Please design the box that holds the battery pack inside a toy robot's torso; 60,000 a year. Measure from the centre of its open lower face, x along the body, z up.

- Pack: 85 g, 58 × 15 mm, from x = −32.5 to 25.5. It goes in from below and ends at z = 43.
- A plug below the pack joins it to the main board's lead. This lead, two 1.3 mm wires, rises at x = 29.6 and leaves at the top. Its plug for the board needs a 6.5 × 7.8 mm hole. A knot above the box must take the pull.
- The torso's two shells close from left and right. Each has pockets 8.2 mm wide and 2.2 mm high at x = −22 and 12, level with the lower face, usable from 11 to 19 mm off the middle.
- The door below brings two captive M2.5 screws at x = ±39.3. A 4.5 mm clip sits just above the lower face. The thread runs from z = 4.3 to 8.

Children open the door often, and the toy is dropped from 0.85 m.

The box must guide the pack, hang in the shells without tools and give the door's screws a thread that lasts. I mould it in ABS as one deep cup, with 1.3 mm walls and a 1.5 mm roof. The walls open downward by 0.55°, so the core draws out.

The room is 66.5 × 16 × 44 mm. That leaves 0.5 mm each side of the pack's thickness and 7.7 mm at one end for the lead. Without a stop there, the pack can slide those 7.7 mm in a drop, crush the lead against the end wall and short the cells. So the side wall next to the slit (−y) steps in at x = 24, over its full height, to 4.2 mm off the middle. The pack's round end meets this step after about 1 mm, or 2 mm at the open face, where the draft leaves more room. The lead begins 2.8 mm past the pack. The stepped wall keeps its 1.3 mm and takes the blow on edge, where a rib on the side wall would bend.

Four tongues, 8 × 2 mm, reach 19 mm each side and are trapped as the shells close.

Threads cut in ABS would wear, so 7 mm bosses at ±39.3 mm take brass inserts. These go in from above, into 3.5 mm bores that stop at a shoulder 4.3 mm up. The screw pulls the insert on to that shoulder, never out. A 4.9 mm recess below clears the clip.

In the roof, the plug passes a 6.5 × 7.8 mm window. The lead then moves into a 3.2 mm slit that its knot cannot follow. With a mouth as wide as the slit, a slack lead can slip back, and a knot some 6 mm thick then falls through the window. So two noses narrow the mouth to 1.1 mm: the wires are pressed in one by one and stay.

CAD program (CadQuery, mm):

```python
"""Battery box. Its open lower face, the brief's z = 0, lies at z = 82 here."""

import math
import cadquery as cq

DRAFT = 0.7  # degrees on the bosses
WALL = 2  # flanges at the bosses
THIN_WALL = 1.5  # roof
RIB = 1.2
CAPTIVE = dict(pilot=3.5, clear=2.8, post=7, floor=2)
WAIST, CLIP, INSERT = (1.9, 6.3), (4.5, 0.5), 4  # diameter and length; DIN 6799 size 1.9; length of the insert
INSERT_TOP = WAIST[1] - CAPTIVE["floor"] + INSERT  # from the box's lower face
LEAD_X, LEAD_WINDOW, LEAD_SLIT = 29.6, (6.5, 7.8), 3.2  # the lead's plug passes the window in the roof, and its knot lies over the slit
LEAD_MOUTH = 1.1  # between the noses that keep the wires in the slit
BAY, BAY_Z = (66.5, 16), (82, 126)  # room in the battery box
PACK_STOP = (24, -4.2)  # the wall steps in here, beside the lead, and stops the pack
BOX_TABS, BOX_TAB, BOX_TAB_Z = (-22, 12), (8, 19), (BAY_Z[0], BAY_Z[0] + 2)
DOOR_SCREWS = 39.3
EAR_Z = BAY_Z[0]


def slope(degrees):
    return math.tan(math.radians(degrees))


def prism(u0, u1, v0, v1, r, tip, root, draft=DRAFT, grow=0, at=None):
    """A rounded rectangle drawn out along z. It has its size at tip (or at), and widens toward root by the draft."""
    grow += slope(draft) * abs(root - (tip if at is None else at))
    outline = cq.Sketch().rect(u1 - u0 + 2 * grow, v1 - v0 + 2 * grow).vertices().fillet(r + grow)
    plane = cq.Plane(origin=((u0 + u1) / 2, (v0 + v1) / 2, root), xDir=(1, 0, 0), normal=(0, 0, tip - root))
    return cq.Workplane(plane).placeSketch(outline).extrude(abs(tip - root), taper=draft)


def stepped_corner(inset=0):
    """The corner beside the lead that the stepped wall leaves out; inset by the wall, it is cut from the outside."""
    x, y = PACK_STOP
    return prism(x, 50, -20, y, 2, BAY_Z[0] - 1, BAY_Z[1] + 3, draft=0.55, grow=-inset, at=BAY_Z[1] - 10)


def bay_room():
    room = prism(-BAY[0] / 2, BAY[0] / 2, -BAY[1] / 2, BAY[1] / 2, 1, BAY_Z[1], BAY_Z[0], draft=0.55, at=BAY_Z[1] - 10)
    return room.cut(stepped_corner())


def screw_way(x):
    """Room for a captive screw's clip and shank, up from the box's lower face, and the insert's seat.

    The insert goes in from behind, so that the screw draws it on to its shoulder."""
    clip, shank, seat = CLIP[0] / 2 + 0.2, CAPTIVE["clear"] / 2, CAPTIVE["pilot"] / 2
    shoulder = INSERT_TOP - INSERT
    return (
        cq.Workplane("XZ", origin=(x, 0, EAR_Z))
        .polyline([
            (0, -1), (clip, -1), (clip, CLIP[1] + 0.2), (shank, CLIP[1] + 0.2), (shank, shoulder),
            (seat, shoulder), (seat, INSERT_TOP), (seat + 0.3, INSERT_TOP + 0.3), (0, INSERT_TOP + 0.3),
        ])
        .close()
        .revolve(360, (0, 0, 0), (0, 1, 0))
    )


roof, r, (wide, long) = BAY_Z[1] + THIN_WALL, CAPTIVE["post"] / 2, LEAD_WINDOW

case = prism(-BAY[0] / 2, BAY[0] / 2, -BAY[1] / 2, BAY[1] / 2, 1, roof, BAY_Z[0], draft=0.55, grow=RIB + 0.1, at=BAY_Z[1] - 10)
case = case.cut(stepped_corner(RIB + 0.1))
for x in BOX_TABS:
    case = case.union(prism(x - BOX_TAB[0] / 2, x + BOX_TAB[0] / 2, -BOX_TAB[1], BOX_TAB[1], 1, *BOX_TAB_Z, draft=0))
case = case.union(prism(-DOOR_SCREWS, DOOR_SCREWS, 0.5 - BAY[1] / 2, BAY[1] / 2 - 0.5, 4, EAR_Z + WALL, EAR_Z, draft=0))  # flanges at the bosses
case = case.union(prism(-DOOR_SCREWS - r, DOOR_SCREWS + r, -r, r, r - 0.1, EAR_Z + INSERT_TOP + 0.3, EAR_Z))
for x in (-DOOR_SCREWS, DOOR_SCREWS):
    case = case.cut(screw_way(x))
case = case.cut(bay_room())

# the lead's window, slit and mouth
case = case.cut(prism(LEAD_X - wide / 2, LEAD_X + wide / 2, -0.2, long - 0.2, 0.6, roof + 1, BAY_Z[1] - 1, draft=0))
case = case.cut(prism(LEAD_X - LEAD_SLIT / 2, LEAD_X + LEAD_SLIT / 2, -4, -0.9, 1, roof + 1, BAY_Z[1] - 1, draft=0))
case = case.cut(
    cq.Workplane("XY", origin=(LEAD_X, -0.25, BAY_Z[1] - 1)).rect(LEAD_MOUTH, 2.5).extrude(THIN_WALL + 2)
)

result = case
```
